A clown figure pedals with one foot. Design its shoe, a rounded cartoon shape with a pompom on the toe. The pedal's axis, which runs across the foot, is the datum.

- A 5.96 mm pin enters from the figure's right only, the side away from the other shoe, and ends 9 mm past the shoe's middle. A spherical bearing on it has a ring 14 mm outside and 4 mm wide and a ball 10 mm across and 6 mm wide. It sits in the middle of the shoe and must allow about 3° of tilt.
- The shin ends 32 mm above the axis, 34 mm across, with a spigot 24 mm in diameter and 10 mm long.
- At the lowest point of the pedal's circle the shin leans 10° forward, and a platform lies 16.8 mm below the axis. The sole should be level there.
- The pompom is a 17 mm ball, centred 59 mm forward and 45 mm up when the shin is upright.
- The other shoe begins 39 mm from this one's middle.
- A jam loads the bearing with 107 N.

Three a year, painted.

This is a free-form shape with a slot inside, needed three times a year, so it is sintered in PA12, filled and painted. No mould would pay.

The body is about 90 mm long and 46 mm wide, which clears the other shoe by 16 mm. Its toe is raised 10° against the shin, so the sole is level when the shin leans 10°. The sole is 9 mm below the axis and passes the platform by nearly 8 mm.

The bearing goes in through a slot in the sole, 14.2 mm wide for the ring, and is glued. A downward jam pulls on that glue: 107 N over some 170 mm² is 0.6 MPa. The pin's hole is 8.5 mm, which lets the shoe tilt about 3°, and it stays blind on the far side so that no hole shows there.

On top, a 24.2 mm socket 10.5 mm deep takes the shin's spigot. A round hollow at the toe seats the pompom.

The model, in CadQuery:

```python
"""Pedal shoe."""

import math
import cadquery as cq

FOOT_LIFT = 10
SOLE = 9
ANKLE = 32
PEDAL_BEARING = (6, 10, 14, 6, 4)
BOBBLE = (0, -66, 34)
SHOE = [(-24, 6, -2, 14, 2), (-20, 15, -7, 22, 2.6), (-8, 20, -SOLE, 27, 3.2), (8, 22, -SOLE, 27, 3.4), (26, 23, -7, 20, 3), (42, 19, -1, 17, 2.4), (54, 12, 8, 21, 2), (62, 6, 19, 28, 2), (66, 3, 27, 33, 2)]  # heel to toe


def oval(z, half, front, back, n):
    """A section of a skin; n = 2 is an ellipse, more is fuller."""
    points = []
    for k in range(20):
        s, c = math.sin(k * math.pi / 10), math.cos(k * math.pi / 10)
        r = (abs(s) ** n + abs(c) ** n) ** (-1 / n)
        points.append(cq.Vector(-half * r * s, (front + back) / 2 + (back - front) / 2 * r * c, z))
    return cq.Wire.assembleEdges([cq.Edge.makeSpline(points, periodic=True, parameters=list(range(21)))])


def skin(rows):
    """A smooth solid through the rows."""
    steps = [math.hypot(b[0] - a[0], max(abs(v - u) for u, v in zip(a[1:4], b[1:4]))) for a, b in zip(rows, rows[1:])]
    rates = [[(v - u) / h for u, v in zip(a, b)] for a, b, h in zip(rows, rows[1:], steps)]
    slopes = [rates[0], *([2 * p * q / (p + q) if p * q > 0 else 0 for p, q in zip(a, b)] for a, b in zip(rates, rates[1:])), rates[-1]]

    def row(s):
        k = 0
        while k < len(steps) - 1 and s > steps[k]:
            s, k = s - steps[k], k + 1
        t, h = s / steps[k], steps[k]
        return [(1 + 2 * t) * (1 - t) ** 2 * a + t * (1 - t) ** 2 * h * p + t * t * (3 - 2 * t) * b + t * t * (t - 1) * h * q for a, b, p, q in zip(rows[k], rows[k + 1], slopes[k], slopes[k + 1])]

    count = max(14, round(sum(steps) / 8))
    sections = [oval(*row(k * sum(steps) / (count - 1))) for k in range(count)]
    return cq.Workplane(obj=cq.Solid.makeLoft(sections))


def shoe(lift):
    ankle = cq.Workplane("XZ").polyline([(0, 8), (19, 8), (18, ANKLE), (0, ANKLE)]).close().revolve(360, (0, 0), (0, 1))
    socket = cq.Workplane("XY", origin=(0, 0, ANKLE)).circle(24.2 / 2).extrude(-10.5)
    bobble = cq.Workplane(cq.Plane(origin=BOBBLE, normal=(1, 2, 3))).sphere(8.6)
    return (
        skin(SHOE)
        .rotate((0, 0, 0), (1, 0, 0), 90 - lift)
        .union(ankle)
        .cut(socket)
        .cut(bobble.rotate((0, 0, 0), (1, 0, 0), -lift))
    )


def make_pedal_shoe():
    """Its spherical bearing goes in through the sole, and takes up what hip, knee and crank are out of line."""
    bore, sphere, outside, ball_w, ring_w = PEDAL_BEARING
    piece = shoe(FOOT_LIFT)
    for d, width in ((outside + 0.2, ring_w + 0.2), (sphere + 0.6, ball_w + 1)):
        piece = piece.cut(cq.Workplane("YZ").center(0, -10).slot2D(20 + d, d, 90).extrude(width / 2, both=True))
    return piece.cut(cq.Workplane("YZ", origin=(-30, 0, 0)).circle((bore + 2.5) / 2).extrude(43))


result = make_pedal_shoe()
```
